On the press's roof stands a foam air filter through which the crown and gear case breathe. It needs a shield all round against knocks, splashes and falling dirt.

Take the filter's axis and the roof's upper face as datum. The filter is 300 mm across and 250 mm high, with a 170 mm bore. A 30 mm steel platform closes its top, and your shield hangs from that platform's underside, 250 mm above the roof. Four springs under the platform leave a clear radius of 280 mm around the axis.

Air must come in from below and reach the filter's whole wall, through a passage about as large as the filter's bore. The shield carries nothing but itself, though the press shakes it 60 times a minute. One per press, 24 a year.

A plain open cylinder does this job, since the platform already forms its lid. I make it from a laser-cut strip of 3 mm S235, about 1,090 x 225 mm, rolled round and welded along one seam. That needs no tooling for 24 a year, and mild steel can be welded straight to the steel platform, so no screws can shake loose.

At 350 mm outside, the drum leaves a ring 22 mm wide around the filter. Its area is π/4 x (344² - 300²) = 22,300 mm², practically the 22,700 mm² of the filter's bore. It also stays well clear of the springs.

The height of 225 mm ends the drum 25 mm above the roof. Air enters through that gap, 344π x 25 = 27,000 mm², so the gap isn't the narrowest point. Only the lowest 25 mm of the filter is left uncovered, and splashes from the side or above meet steel.

CAD program (OpenSCAD, mm):

```openscad
// Breather drum, on the filter's axis. z = 0 is the platform's underside, 250 mm above the roof, and the drum hangs down from there.

$fn = 360;

DRUM_D = 350;
DRUM_T = 3;
DRUM_H = 225;
eps = 0.01;

translate([0, 0, -DRUM_H])
    difference() {
        cylinder(h = DRUM_H, d = DRUM_D);
        translate([0, 0, -eps])
            cylinder(h = DRUM_H + 2 * eps, d = DRUM_D - 2 * DRUM_T);
    }
```
